A welding torch's metal foot must be bolted to a robot's wrist without touching it electrically; this part lies between the two. The wrist has a 31.5 mm pilot recess, and on a 50 mm circle four M6 threads at 45, 135, 225 and 315 degrees and a 6 mm pin hole at 0 degrees. The foot is 70 mm across, with a 31.47 mm boss 3 mm long and a 6 mm pin hole on the same circle at 180 degrees. Insulating bushes with 9.56 mm spigots surround the screws and reach 4 mm into this part. The screws press with 2.1 kN each, a knock adds 22 N m of tipping, and the air carries metal dust at up to 40 V. Thickness adds to the robot's reach, so keep foot and wrist faces less than 15 mm apart. We need 1,500 a year.

The part only has to insulate and stand squeezing, so it is turned from phenolic laminate sheet, with the layers square to the axis. In rod they run lengthwise, and the pressed-in bushes and pins could split them apart. All the screws together press with 8.3 kN, about 3 MPa over the foot's ring. Laminate threads would be weak, so there are none.

The underside carries a 31.47 mm pilot, 3 mm long, for the wrist. The top has a 31.5 mm recess, 3.5 mm deep, so the foot's boss doesn't bottom.

Thickness is 12 mm. The two 6 mm pin holes are 7.5 mm deep and would meet if they shared a place, but they lie on opposite sides of the circle and open on opposite faces.

Each screw hole is 6.6 mm, opened to 9.5 mm for 4.5 mm from the top. The bush spigots press in there with 0.06 mm of interference, which shuts the joint against metal dust.

The part in OpenSCAD (millimetres):

```openscad
// Insulating disc.

$fn = 192;
eps = 0.01;

CLOSE = 0.03;
CLEAR = [[4, 4.5], [5, 5.5], [6, 6.6]];

// Length of a 118 degree drill's point.
function point(d) = d / 2 / tan(118 / 2);

ARM_SCREW = 6;
FOOT_D = 70;
DISC_H = 12;
WRIST_PILOT = 31.5;
WRIST_PILOT_L = 3;
WRIST_CIRCLE = 50;
WRIST_BUSH_HOLE = 9.7;
WRIST_BUSH_LAP = 4;
WRIST_BUSH_SEAT = WRIST_BUSH_HOLE - 0.2;
WRIST_PIN_D = 6;
WRIST_PIN_HOLE_L = 7.5;

// Plate with the wrist's pilot under it.
module flange(high) {
    r = FOOT_D / 2;
    pilot_r = (WRIST_PILOT - CLOSE) / 2;
    bottom = high + WRIST_PILOT_L;
    rotate_extrude()
        polygon([
            [0, 0],
            [r - 0.5, 0],
            [r, -0.5],
            [r, -high + 0.5],
            [r - 0.5, -high],
            [pilot_r, -high],
            [pilot_r, -bottom + 0.6],
            [pilot_r - 0.6, -bottom],
            [0, -bottom]
        ]);
}

module disc_recess() {
    r = WRIST_PILOT / 2;
    depth = WRIST_PILOT_L + 0.5;
    rotate_extrude()
        polygon([
            [0, eps],
            [r + 0.5, eps],
            [r + 0.5, 0],
            [r, -0.5],
            [r, -depth],
            [0, -depth]
        ]);
}

// A clearance hole through the disc, with a seat for the bush.
module screw_hole() {
    translate([0, 0, -DISC_H - eps])
        cylinder(d = lookup(ARM_SCREW, CLEAR), h = DISC_H + 2 * eps);
    translate([0, 0, -WRIST_BUSH_LAP - 0.5])
        cylinder(d = WRIST_BUSH_SEAT, h = WRIST_BUSH_LAP + 0.5 + eps);
}

// A drilled hole with its point, down from the origin.
module blind_hole(d, depth) {
    rotate_extrude()
        polygon([
            [0, eps],
            [d / 2, eps],
            [d / 2, -depth],
            [0, -depth - point(d)]
        ]);
}

difference() {
    flange(DISC_H);
    disc_recess();
    for (a = [45 : 90 : 315])
        rotate([0, 0, a])
            translate([WRIST_CIRCLE / 2, 0, 0])
                screw_hole();
    translate([-WRIST_CIRCLE / 2, 0, 0])
        blind_hole(WRIST_PIN_D, WRIST_PIN_HOLE_L);
    translate([WRIST_CIRCLE / 2, 0, -DISC_H])
        rotate([180, 0, 0])
            blind_hole(WRIST_PIN_D, WRIST_PIN_HOLE_L);
}
```
